- Job: carry a geared rotor on a toy drone, and fold by hand, 114° anticlockwise from above.
- Datum: rotor axis at ground level; x outward, z up.
- Hinge: at x -71.7, y 2.8. Post 3.9 mm across, seat at z 14.7, hull roof at z 21.45. A 9.8 mm spigot, 0.5 mm high, has two forks up to 1.7 mm high, which guide the two 1.8 mm pins of a sprung bow that must click at both ends. There the hull stops the neck, on its -y flank when open and on its +y flank when folded.
- Drive, from below: carrier 17.6 mm across with its underside at z 11.4, a 1.1 mm flange with a 1.2 mm wide notch at +x, and a 9 mm sleeve round the motor, closed up to z 16; 7 mm motor at x -6.75; gear 11.6 mm across; pinion top at z 21.9. A 4.2 mm propeller stem leaves upward. The gears need oiling.
- Two 0.6 mm leads run from motor to hull through the hinge.
- A cover closes the underside at z 9.8, climbing from x -45.7 to z 14.7 at x -58.7, where it ends, with 1.6 mm holes at (-9.3, ±6.2), (-39, 0) and (10.8, 0).
- Loads: 0.45 N thrust; 5 N up at x 4; 15 N sideways at the rotor.
- A propeller guard can be fitted to the pod's outer end.
- 200,000 a year.

The 15 N hand load governs: it puts about 1.1 N m on the hinge. I mould the arm in ABS as a channel open below, so drive and leads go in from one side and no slides are needed for them.

Walls are 1.05 mm, but 1.7 mm at the sides of the neck, where bending is greatest. The hinge ring is 12.2 mm across and 6.6 mm high, which leaves 0.15 mm under the roof. Its 10 mm bore turns on the spigot. Two pairs of V notches, 2° past the ends of travel, let the pins pull the arm against its stops. Behind them the ring is 0.7 mm thick, a weak spot.

Two 1.6 mm slots lead the wires round the post. They cut the ring's wall right through for 5.0 mm of its height and leave only the top 1.6 mm, so the ring is weakest there. The pod is 20 mm across, concentric with the rotor, with a 4.9 mm hole for the stem and a 1.4 mm oil hole over the mesh. Ears, a post in the channel and an outboard lug take the four cover screws. Six small vents open the beam's top.

The part in build123d (millimetres):

```python
"""Front left arm."""

import math
from functools import cache
from build123d import *

SIDES = (1, -1)
WALL = 1.05
DRAFT, RIB_DRAFT, HOLE_DRAFT = 1.0, 0.6, 3
PILOT_D = 1.1
PILOT_DEPTH = 4.7
BOSS_D = 3.2
RISE = 24.5  # rear arms above the front ones
ARM_HALF, ARM_LOW, ARM_TOP, NECK_L, NECK_END, BEAM_END = 4.6, 9.8, 21.3, 10, 5.8, 6.5
NECK_WALL = 1.7  # side walls next to the ring, where a landing and a hand bend the arm most
RING_D, RING_H, RING_BORE_D, RING_WEB, RING_HUB_D, RING_HUB_H = 12.2, 6.6, 10, WALL, 6.1, 2.2
RING_LEDGE_D = 9.2
ARMS = {"front": dict(pivot=(24.3, -35.2), heading=-29, fold=114, length=71.7, offset=2.8, ring_z=14.7, rise=0,
                      rows=[(0, 14.7, ARM_TOP, 2.6), (NECK_L, 14.7, ARM_TOP, 3.2), (13, 14.7, ARM_TOP, 3.2), (26, ARM_LOW, ARM_TOP, 3.2)]),
        "rear": dict(pivot=(22.4, 24.4), heading=37, fold=-120, length=73.1, offset=3.6, ring_z=ARM_LOW, rise=RISE,
                     rows=[(0, ARM_LOW, 16.4, 1.2), (NECK_L, ARM_LOW, 16.4, 1.2), (16.5, ARM_LOW, 16.4, 1.2), (20.5, ARM_LOW, ARM_TOP, 2.2)])}
ARM_HOLES_X, ARM_HOLES_Y, ARM_HOLE_D = (-13.2, -18.1, -23), 2.1, 2
POST_D = 3.9
LEAD_IN_ANGLE, LEAD_OUT_ANGLE, LEAD_SLOT, NOTCH_ANGLE = -25, 153, 1.6, 244  # round the ring, from the arm
PIN_D = 1.8
GUIDE_H = 1.7
BOW_H = 2.2
CLIMB = 0.28
NOTCH_DEPTH = 0.35
NOTCH_FLANK = 32
OVERTRAVEL = 2
POD_R, LID_Z, LID_HOLE_D, OIL_HOLE_D, OIL_HOLE_X = 10, 23.2, 4.9, 1.4, -5.5
POD = [(0, ARM_LOW), (POD_R, ARM_LOW), (9.85, 20.1), (9.6, 20.8), (9.35, 20.8), (9.3, 22.7), (8.7, LID_Z + 0.2), (7.9, LID_Z + 0.2), (7.6, LID_Z), (0, LID_Z)]
POD_ROOM = [(0, 9), (8.95, 9), (8.8, 19.4), (8.25, 19.9), (8.2, LID_Z - WALL), (0, LID_Z - WALL)]
EAR_AT, EAR_D, EAR_TOP, EAR_FOOT_D, EAR_FOOT_TOP, COVER_SCREW_X = (-9.3, 6.2), 3.9, 17, 4.4, 12.4, -39
GUARD_LUG, GUARD_TOP, GUARD_HOLE_X = [(8, -5), (11.4, -3.6, 1.5), (12.7, 0, 3), (11.4, 3.6, 1.5), (8, 5)], 14.6, 10.8
GUARD_RIB_ANGLE, GUARD_RIB_R, GUARD_RIB_TOP = 28, 10.9, 18.8
COVER_LIP_H = 1.6
MODULE = 0.25
PINION_TEETH = 9
GEAR_TEETH = 45
SHIFT = 0.45
PINION_ADDENDUM = 0.9
MOTOR_X = -MODULE * (PINION_TEETH + GEAR_TEETH) / 2
MOTOR_D = 7
MOTOR_TOP = 19.9
CARRIER_Z = ARM_LOW + COVER_LIP_H
CARRIER_T = 1.1
KEY_W = 1.2
SLEEVE_D = 9
SLEEVE_TOP = 16
LEAD_D = 0.6


def outline(points, inset=0.0):
    """A closed wire through corners (x, y[, radius]), anticlockwise, moved inward by inset."""
    corners = []
    for before, here, after in zip(points[-1:] + points[:-1], points, points[1:] + points[:1]):
        at = Vector(*here[:2])
        into, out = (at - Vector(*before[:2])).normalized(), (Vector(*after[:2]) - at).normalized()
        turn = math.atan2(into.cross(out).Z, into.dot(out))
        mitre = Vector(-into.Y - out.Y, into.X + out.X) / (1 + into.dot(out))
        at += mitre * inset
        radius = max(here[2] - math.copysign(1, turn) * inset, 0.2) if len(here) > 2 and here[2] else 0
        reach, bulge = radius * math.tan(abs(turn) / 2), math.copysign(radius / math.cos(turn / 2) - radius, turn)
        corners.append((at - into * reach, at + mitre.normalized() * bulge, at + out * reach, radius))
    edges = []
    for (start, middle, end, radius), following in zip(corners, corners[1:] + corners[:1]):
        if radius:
            edges.append(Edge.make_three_point_arc(start, middle, end))
        edges.append(Edge.make_line(end, following[0]))
    return Wire(edges)


def rect(x0, x1, y0, y1, radius=0):
    (x0, x1), (y0, y1) = sorted((x0, x1)), sorted((y0, y1))
    return [(x0, y0, radius), (x1, y0, radius), (x1, y1, radius), (x0, y1, radius)]


def slope(angle):
    return math.tan(math.radians(angle))


def across_x(x):
    """Sketch plane with y and z as its axes."""
    return Plane((x, 0, 0), x_dir=(0, 1, 0), z_dir=(1, 0, 0))


def prism(points, start, end, draft=0.0, plane=Plane.XY, inset=0.0):
    """The outline drawn from start to end along the plane's normal, narrowing by draft."""
    first = plane.offset(start) * outline(points, inset)
    if not draft:
        return Solid.extrude(Face(first), plane.z_dir * (end - start))
    return Solid.make_loft([first, plane.offset(end) * outline(points, inset + abs(end - start) * slope(draft))], ruled=True)


def post(d, start, end, at=(0, 0), draft=0.0, plane=Plane.XY):
    """A round post or hole, d across at start, narrowing by draft towards end."""
    base = Plane(plane.from_local_coords((*at, start)), x_dir=plane.x_dir, z_dir=plane.z_dir * math.copysign(1, end - start))
    length = abs(end - start)
    return Solid.make_cone(d / 2, d / 2 - length * slope(draft), length, base) if draft else Solid.make_cylinder(d / 2, length, base)


def turned(profile, at=(0, 0), plane=Plane.XY):
    """The profile (radius, height) revolved about the plane's normal."""
    return plane.location * Pos(*at) * Solid.revolve(Face(Plane.XZ * outline(profile)), 360, Axis.Z)


def pilot(start, way, at, plane=Plane.XY, d=PILOT_D, depth=PILOT_DEPTH, draft=0.0):
    """Cored hole for a tapping screw, with its lead-in."""
    profile = [(0, -0.1), (d / 2 + 0.25, -0.1), (d / 2, 0.3), (d / 2 - depth * slope(draft), depth), (0, depth)]
    return turned([(r, start + way * h) for r, h in profile], at, plane)


def detent_top():
    return GUIDE_H + BOW_H


def lead_level():
    """Of the motor's leads in a ring, over the detent."""
    return detent_top() + 0.7


def seated_pin_r():
    return (RING_BORE_D - PIN_D) / 2 + CLIMB


def notch():
    """A V notch on the +x side of a ring's bore, whose flanks touch a pin that stands short of its middle."""
    flank, bottom = math.radians(NOTCH_FLANK + OVERTRAVEL), RING_BORE_D / 2 + NOTCH_DEPTH
    reach = seated_pin_r() * math.cos(math.radians(NOTCH_FLANK)) + PIN_D / 2
    (x0, y0), (x1, y1) = ((x, (reach - x * math.cos(flank)) / math.sin(flank)) for x in (bottom - 1, bottom))
    return [(x0, -y0), (x1, -y1), (x1, y1), (x0, y0)]


def arm_beam(arm, inset=0.0):
    length, rows, root = ARMS[arm]["length"], ARMS[arm]["rows"], NECK_END - ARMS[arm]["offset"]
    sections = []
    for s, low, top, radius in rows:
        if inset and not s:
            s = 6.5
        outer = min(root + (ARM_HALF - root) * s / NECK_L, ARM_HALF)
        lean, base = (top - low) * slope(DRAFT), low - 2 * inset
        more = NECK_WALL - WALL if inset and s < rows[-1][0] else 0
        corners = [(more - outer, base), (ARM_HALF - more, base), (ARM_HALF - more - lean, top, radius), (more + lean - outer, top, radius)]
        sections.append(across_x(s - length + 0.45 * inset * (s > NECK_L and arm == "rear")) * outline(corners, inset))
    return Solid.make_loft(sections, ruled=True) + Solid.extrude(Face(sections[-1]), (-BEAM_END - sections[-1].center().X, 0, 0))


def arm_screws():
    """In the two ears, in the beam, and outboard in the lug."""
    return [(EAR_AT[0], side * EAR_AT[1]) for side in SIDES] + [(COVER_SCREW_X, 0), (GUARD_HOLE_X, 0)]


def ring_centre(arm):
    return -ARMS[arm]["length"], ARMS[arm]["offset"]


def lead_slots(arm):
    """Where the motor's leads enter and leave the ring."""
    low = ARMS[arm]["ring_z"]
    return [Pos(*ring_centre(arm)) * Rot(0, 0, angle) * prism(rect(4, reach, -LEAD_SLOT / 2, LEAD_SLOT / 2), low - 1, low + lead_level() + LEAD_D / 2 + 0.1, RIB_DRAFT)
            for angle, reach in ((LEAD_IN_ANGLE, 8.5), (LEAD_OUT_ANGLE, 7))]


def arm_holes():
    """The six vents, and the lid's holes for the hub and for oiling the gears."""
    vents = [post(ARM_HOLE_D, ARM_TOP + 0.1, ARM_TOP - 2.3, (x, side * ARM_HOLES_Y), HOLE_DRAFT) for x in ARM_HOLES_X for side in SIDES]
    return vents + [post(d, LID_Z + 0.1, LID_Z - WALL - 0.1, (x, 0), HOLE_DRAFT) for d, x in ((LID_HOLE_D, 0), (OIL_HOLE_D, OIL_HOLE_X))]


def drive_room(more=0.0):
    """For the carrier's sleeve, the motor and the pinion."""
    pinion_d = MODULE * (PINION_TEETH + 2 * (SHIFT + PINION_ADDENDUM))
    return [post(d + 2 * more, 9 - more, top + more, (MOTOR_X, 0), RIB_DRAFT) for d, top in ((SLEEVE_D + 0.3, SLEEVE_TOP + 0.2), (MOTOR_D + 0.5, MOTOR_TOP + 0.2), (pinion_d + 0.7, LID_Z - WALL))]


@cache
def arm_shell(arm):
    low, at, swing = ARMS[arm]["ring_z"], ring_centre(arm), abs(ARMS[arm]["fold"])
    top, web = low + RING_H, low + RING_H - RING_WEB
    with BuildPart() as room:
        add([arm_beam(arm, WALL), turned(POD_ROOM), *drive_room()])
        add(post(BOSS_D - 0.2, ARM_LOW, ARM_TOP, (COVER_SCREW_X, 0), -RIB_DRAFT), mode=Mode.SUBTRACT)
        for angle, foot in ((0, CARRIER_Z), (100, CARRIER_Z + CARRIER_T), (-100, CARRIER_Z + CARRIER_T)):  # the carrier's key and stops
            add(Rot(0, 0, angle) * prism(rect(8.1, 11, -KEY_W / 2 + 0.1, KEY_W / 2 - 0.1), foot, LID_Z, -RIB_DRAFT), mode=Mode.SUBTRACT)
    with BuildPart() as shell:
        add([arm_beam(arm), turned(POD), turned([(0, low), (RING_D / 2, low), (RING_D / 2 - 0.1, top - 0.3), (RING_D / 2 - 0.4, top), (0, top)], at)])
        for side in SIDES:
            add(turned([(0, ARM_LOW), (EAR_FOOT_D / 2, ARM_LOW), (EAR_FOOT_D / 2 - 0.05, EAR_FOOT_TOP), (EAR_D / 2, EAR_FOOT_TOP + 0.5), (EAR_D / 2 - 0.1, EAR_TOP - 0.6), (EAR_D / 2 - 0.7, EAR_TOP),
                        (0, EAR_TOP)], (EAR_AT[0], side * EAR_AT[1])))
            add(Rot(0, 0, side * GUARD_RIB_ANGLE) * prism(rect(9, GUARD_RIB_R, -0.8, 0.8), ARM_LOW, GUARD_RIB_TOP, DRAFT))
        add(prism(GUARD_LUG, ARM_LOW, GUARD_TOP, DRAFT))  # socket for a propeller guard
        add(room.part, mode=Mode.SUBTRACT)
        bore, ledge = RING_BORE_D / 2, low + detent_top() + 0.2
        add(turned([(0, low), (bore + 0.25, low), (bore + 0.04, low + 0.3), (bore, ledge), (RING_LEDGE_D / 2, ledge), (RING_LEDGE_D / 2 - 0.03, web), (0, web)], at)
            - post(RING_HUB_D, top - RING_HUB_H, top, at), mode=Mode.SUBTRACT)
        add(turned([(0, low), (POST_D / 2 + 0.35, low), (POST_D / 2 + 0.35, top - RING_HUB_H), (POST_D / 2 + 0.05, top - RING_HUB_H + 0.3), (POST_D / 2 + 0.05, top + 1), (0, top + 1)], at), mode=Mode.SUBTRACT)
        add(lead_slots(arm), mode=Mode.SUBTRACT)
        for end in SIDES:  # a pair of notches for open and one for folded
            add([Pos(*at) * Rot(0, 0, NOTCH_ANGLE + end * (swing / 2 + OVERTRAVEL) + turn) * prism(notch(), ledge, low, -RIB_DRAFT) for turn in (0, 180)], mode=Mode.SUBTRACT)
        add([pilot(ARM_LOW, 1, screw, draft=RIB_DRAFT) for screw in arm_screws()], mode=Mode.SUBTRACT)
        add(arm_holes(), mode=Mode.SUBTRACT)
        add(post(1.3, GUARD_TOP + 0.1, GUARD_TOP - 0.6, (GUARD_HOLE_X, 0)), mode=Mode.SUBTRACT)
    return shell.part


result = arm_shell('front')
```
